- Bearing for the clamping handle of a laboratory instrument's lid. The handle swings 70 degrees at each use and should not drop when let go. Each instrument has two, so 4,000 a year.
- Datum: the outer face of the lid frame's wall, 3 mm steel with a 14.2 mm hole. The bush must sit firmly in it.
- A steel pivot pin turns in the bush. Its journal is 9.95 mm in diameter and 13.25 mm long, between a 20 mm head inside the frame and a steel hook outside.
- The hook's inner face is 8 mm outside the datum and must run against the bush.
- Under the pin's head lies a disc spring, 20 x 10.2 mm, clamped to 0.75 mm. It pulls the hook against the bush with up to 254 N.
- Inside the wall, a moving carrier leaves 4.5 mm for bush, spring and the 1.5 mm head together.
- Radial load: about 160 N, when a user pulls the open lid down by the raised handle, which a catch then holds.

Steel turns in this bearing and rubs on both its ends, so it is solid phosphor bronze, turned in one piece.

The pin leaves 13.25 mm between head and hook, and the spring takes 0.75 mm of that. The bush is therefore 12.5 mm long over both ends: a 1.5 mm flange inside the wall and an 11 mm body that reaches the hook. Flange, spring and pin head add up to 3.75 mm, within the 4.5 mm available.

The flange is 20 mm across, as wide as the disc spring, which thus rests on bronze all round. The body has an M14 x 1 thread, and a thin nut outside the wall clamps the flange against the steel. The fine thread leaves more wall round the 10 mm bore than a coarse one would.

Pressures are low. The hook's end sees 254 N / 54 mm² = 4.7 MPa, and the bore 160 N / (10 x 12.5 mm) = 1.3 MPa. The friction at the two ends holds the handle.

The part in OpenSCAD (millimetres):

```openscad
// Pivot bush. z = 0 is the flange's seat on the inner face of the frame's wall,
// 3 mm inside the datum; +z points outward, to the hook.

$fn = 96;

HEAVY = 3;
POST_X = 92.5;
FRAME_HALF = 83;
PIVOT_D = 10;
HOOK_X = POST_X - HEAVY / 2;

module flanged(flange, flange_l, d, length, bore, c = 0.5) {
    rotate_extrude()
        polygon([
            [bore / 2, -flange_l],
            [flange / 2, -flange_l],
            [flange / 2, 0],
            [d / 2, 0],
            [d / 2, length - c],
            [d / 2 - c, length],
            [bore / 2, length]
        ]);
}

// M14 x 1; a nut clamps it in the frame
flanged(flange = 20, flange_l = 1.5, d = 14, length = HOOK_X - FRAME_HALF + HEAVY, bore = PIVOT_D);
```
